Two drive chains run in an open-topped channel along a field robot's side. This cover keeps soil and fingers out of one end of it. It fits at the left front and, turned half round, at the right rear.

Datum: the ground at the robot's middle; x forward, y left, z up.
- Inner rail: its top flange lies at z 178 from y 104 to 131, and ends at x 286. M4 threads at y 122, x 109 and 255; the rubber feet of an equipment box screw down into them.
- Outer wall: inner face at y 157.
- Chain: reaches x 280.
- A hatch covers the channel up to x 99.
- Posts stand over the channel from y 132 outward, their feet at z 183. The cover must come out with the posts in place.
- At the left front, a sloping plate passes x 289.5 at z 105.9 and rises 0.7 mm per mm forward. At the right rear, the floor is flat under the cover's end, at z 98.5.
- 80 a year; wet.

How it comes out decides the shape. The posts stop it from lifting straight up, so it has to slide inboard from under them first. A lip along either side would catch, so I leave both sides plain: one bend, a top and an end flap, in 1.5 mm aluminium 5052, cut by laser.

The top lies on the rail's flange. Its upper face is at z 179.5, which leaves 3.5 mm under the posts. It is 52 mm wide, from y 104 to 156, 1 mm short of the wall, and starts at x 100, 1 mm from the hatch.

The flap's outer face is at x 289.5, so its inside clears the rail's end by 2 mm. At the left front it reaches down to z 107, just 1 mm above the sloping plate. Water can still run out beneath it.

At the right rear that flap would be too short. It would end 8.5 mm above the flat floor, which lets in soil and a thin fingertip, and the chain runs only about 22 mm behind. So the covers for that end, 40 of the 80, have a flap 6 mm longer, down to z 101; that leaves 2.5 mm for water and clears the bend between floor and wall. The longer flap can't serve at both ends: at the left front it would strike the sloping plate and hold the cover 4.9 mm too high. The program draws the front cover, and the rear one when `rear` is set to True.

Two 4.5 mm holes let the box's feet clamp the cover, so it needs no screws of its own.

The model, in CadQuery:

```python
"""Chain guard left."""

import cadquery as cq

SIDES = (1, -1)  # front, rear
GALV = 1.0
THIN, THIN_R = 1.5, 2.0  # thin aluminium sheet
CLEAR = {3: 3.4, 4: 4.5, 5: 5.5, 6: 6.6, 8: 9.0}  # clearance holes
LID_HALF = 158
INNER_Y = LID_HALF - GALV
RAIL_Y = 104  # inboard face of the inner rail
RAIL_TOP = 178
RAIL_HALF = 286
GUARD_Y, GUARD_END_Z, GUARD_TOP = INNER_Y - 1, 107, RAIL_TOP + THIN
REAR_END_Z = 101  # at the rear the floor is flat, at 98.5
HATCH_HALF = 99
HATCH_GAP = 1
BOX_X = 182
BOX_SCREWS = (146, 216)
MOUNT_Y = 122

MOUNTS = [(BOX_X + k * BOX_SCREWS[0] / 2, MOUNT_Y) for k in SIDES]
side = 1
rear = False  # True draws the cover for the right rear, with its longer flap

end = RAIL_HALF + THIN + THIN_R
end_z = REAR_END_Z if rear else GUARD_END_Z
bend = THIN_R + THIN  # outside radius of the bend

guard = (
    cq.Workplane("XZ", origin=(0, RAIL_Y, 0))
    .moveTo(end, end_z)
    .lineTo(end, GUARD_TOP - bend)
    .tangentArcPoint((-bend, bend))
    .lineTo(HATCH_HALF + HATCH_GAP, GUARD_TOP)
    .lineTo(HATCH_HALF + HATCH_GAP, RAIL_TOP)
    .lineTo(RAIL_HALF, RAIL_TOP)
    .tangentArcPoint((THIN_R, -THIN_R))
    .lineTo(end - THIN, end_z)
    .close()
    .extrude(-(GUARD_Y - RAIL_Y))
    .faces(">Z")
    .workplane(origin=(0, 0, GUARD_TOP))
    .pushPoints(MOUNTS)
    .hole(CLEAR[4])
)
if side < 0:
    guard = guard.mirror("XZ")

result = guard
```
